- Carries and turns a toy's lit propeller at 1,125 rpm, and is the return path for its lamps, 40 mA. 200,000 a year.
- Datum: the face that drives the spindle, the underside of a crown gear with a 4.82 mm bore. A spring presses this gear down with 1.8 N, and it must slip when the propeller is held. Heights run up, in mm.
- Below the datum, a pinion's teeth pass 1.4 down, from 3.6 off the axis.
- A sleeve with a 2.96 bore grips the spindle from 0 to 11.5.
- A sprung brush rides at 12 to 13.5, on a 3 mm diameter.
- The lower face of the propeller's bush must stop at 13.8. Its bore is 2.46 and opens at 45° to 3 at that face.
- A lamp board with a 2.6 hole is soldered on at 31.7 to 32.7. The dome above it ends at 42.
- Load: a 90 N pull upward.

The spindle has to conduct, take solder and bear a 90 N pull, so it is steel, nickel plated to keep rust from the brush's track and the solder joint. At 200,000 a year I have it cold headed. Turning it would cut away more than three quarters of a 6.4 mm bar.

The head is 6.4 mm across and 0.9 mm thick. The gear rubs on it outside its own bore, at about 2.8 mm radius, and the head stays clear of the pinion. It takes 4.1 mm of 3 mm wire, 1.4 diameters, which one blow can upset. In the pull it shears at 90 / 8.5 = 11 MPa.

The shank is 3 mm thick up to 13.8 mm, for sleeve and brush, and then 2.5 mm. The step stops the bush at its height without a gauge. The pull puts 18 MPa in the thinner part.

It is knurled from 1.5 to 10.5 mm for the sleeve and from 15 to 21 mm for the bush, and stays smooth under the brush. The program leaves the knurls out. At 36 mm long it stands 3.3 mm above the lamp board, with room for the solder.

The part in build123d (millimetres):

```python
"""Spindle."""

import math
from functools import cache
from build123d import *

LEAD_IN = 0.4
RING_Z = 170.2
BUSH_FLANGE = 0.9
BUSH_Z = RING_Z - BUSH_FLANGE
MODULE = 0.5
MOTOR_TEETH = 10
PINION_TEETH = 12
WHEEL_TEETH = 40
MOTOR_Z = 138
FIRST_GAP = MODULE * (MOTOR_TEETH + WHEEL_TEETH) / 2
PINION_R = MODULE * PINION_TEETH / 2
TOP_Z = MOTOR_Z + FIRST_GAP
CROWN_WEB = 2
SPINDLE_D = 3
SPINDLE_L = 36
SPINDLE_HEAD_D = 6.4
SPINDLE_HEAD_H = 0.9
ROTOR_PIN_D = 2.5
PROPELLER_CROWN_Z = TOP_Z + PINION_R


def roundings(corners, y, inset):
    """For each corner of an outline across Y at y, drawn in by inset: where its arc starts, the corner, where its arc ends, and its turn."""
    points = [Vector(x, y, z) for x, z, _ in corners]
    count = len(points)
    sense = math.copysign(1, sum(a.X * b.Z - b.X * a.Z for a, b in zip(points, points[1:] + points[:1])))
    ways = [(b - a).normalized() for a, b in zip(points, points[1:] + points[:1])]
    inward = [Vector(-w.Z, 0, w.X) * sense for w in ways]
    points = [p + (inward[k - 1] + inward[k]) * (inset / (1 + inward[k - 1].dot(inward[k]))) for k, p in enumerate(points)]
    turns = [math.atan2(ways[k].dot(inward[k - 1]), ways[k].dot(ways[k - 1])) for k in range(count)]
    legs = [max(r - math.copysign(1, t) * inset, 0.3) * math.tan(abs(t) / 2) if r else 0 for (_, _, r), t in zip(corners, turns)]
    room = [min(1, 0.98 * (points[(k + 1) % count] - points[k]).length / max(legs[k] + legs[(k + 1) % count], 1e-9)) for k in range(count)]
    legs = [leg * min(room[k - 1], room[k]) for k, leg in enumerate(legs)]
    return [(p - ways[k - 1] * legs[k], p, p + ways[k] * legs[k], turns[k]) for k, p in enumerate(points)]


def outline(corners, y=0, inset=0):
    arcs, edges = roundings(corners, y, inset), []
    for (start, corner, end, _), (after, *_) in zip(arcs, arcs[1:] + arcs[:1]):
        if start != corner:
            edges.append(Edge.make_tangent_arc(start, (corner - start).normalized(), end))
        edges.append(Edge.make_line(end, after))
    return Wire(edges)


def turned(corners):
    """A solid of revolution about Z from corners (radius, z, corner radius)."""
    return Solid.revolve(Face(outline(corners)), 360, Axis.Z)


def spindle_profile(length, shoulder=None):
    r, head = SPINDLE_D / 2, SPINDLE_HEAD_D / 2
    end = ROTOR_PIN_D / 2 if shoulder else r
    step = [(r, shoulder), (end, shoulder + r - end)] if shoulder else []
    return [(0, -SPINDLE_HEAD_H), (head - 0.25, -SPINDLE_HEAD_H), (head, -SPINDLE_HEAD_H + 0.25), (head, 0), (r, 0), *step, (end, length - LEAD_IN), (end - 0.25, length), (0, length)]


SPINDLE = spindle_profile(SPINDLE_L, BUSH_Z - PROPELLER_CROWN_Z - CROWN_WEB)


def headed_pin(profile):
    with BuildPart() as spindle:
        add(turned([(r, z, 0) for r, z in profile]))
    return spindle.part


@cache
def make_spindle():
    """The propeller's. The bush stops on its shoulder. The knurls for sleeve and bush, z = 1.5 to 10.5 and 15 to 21, are not drawn."""
    return headed_pin(SPINDLE)


result = make_spindle()
```
